Two of these pins per axle, 600 a year, join the bar that keeps a grader's front wheels parallel to the tops of their knuckles.

From the rear, the pin passes through a 25 mm long, 65 mm collar, a 15.9 mm plate, a 38.1 mm gap, another 15.9 mm plate and a 15 mm collar. All have 40 mm holes and are welded together. On one side of the axle a cylinder's spherical bearing of 40 mm bore sits in the gap. In front of the last collar hangs the bar's eye, 42 mm wide with a bronze bush of 40 mm bore, which needs 0.8 mm of play at each side. Nothing supports the pin beyond the eye.

The bar pushes or pulls with up to 80 kN while the eye swings 17° each way. The pin mustn't turn in the plates or let the eye slip off, and it has to come out for service.

Because the eye hangs outside the last support, bending decides the pin. The eye's middle is 21.8 mm from the collar: 80 kN x 21.8 mm = 1.74 kN m, which gives about 280 MPa in a 40 mm pin. Case-hardened 16MnCr5 carries that and gives the bronze a hard, ground surface.

The shank is 39.92 mm in diameter, for 0.08 mm of play, and 153.5 mm long, the sum of the stack with its end play. A head in one piece with it, 52 mm across and 5 mm thick, keeps the eye on.

At the rear end a 10.5 mm cross hole lies 12.5 mm in, at the middle of the 25 mm collar. An M10 bolt through both stops the pin from turning or sliding and comes out with hand tools. The pin is turned and drilled before hardening, then ground. A 1.5 mm chamfer leads it through the holes.

The model, in CadQuery:

```python
"""Link pin."""

import cadquery as cq

T16 = 15.88
T38 = 38.1
RUN = 0.08
LINK_D = 40
COLLAR_L = 25
LINK_HEAD = (52, 5)
CROSS_HOLE = 10.5
CENTRE_HOLE = (6, 3)
COLLAR_X = T38 / 2 + T16 + COLLAR_L
BAR_EYE_L = 42
SPACER_L = 15
END_PLAY = 0.8
BAR_X = T38 / 2 + T16 + SPACER_L + END_PLAY + BAR_EYE_L / 2


def cross_pin(length, head_d, head_t):
    """A link pin from its locked end at z = 0."""
    d = LINK_D - RUN
    centre_d, centre_depth = CENTRE_HOLE
    shank = cq.Workplane("XY").circle(d / 2).extrude(length).faces("<Z").chamfer(1.5)
    head = (
        cq.Workplane("XY", origin=(0, 0, length))
        .circle(head_d / 2)
        .extrude(head_t)
        .faces(">Z")
        .chamfer(1)
    )
    cross_hole = (
        cq.Workplane("XZ", origin=(0, 0, COLLAR_L / 2))
        .circle(CROSS_HOLE / 2)
        .extrude(d, both=True)
    )
    centre_hole = cq.Workplane("XY").circle(centre_d / 2).extrude(centre_depth)
    return shank.union(head).cut(cross_hole).cut(centre_hole)


(head_d, head_t), length = LINK_HEAD, COLLAR_X + BAR_X + BAR_EYE_L / 2 + END_PLAY

result = cross_pin(length, head_d, head_t)
```
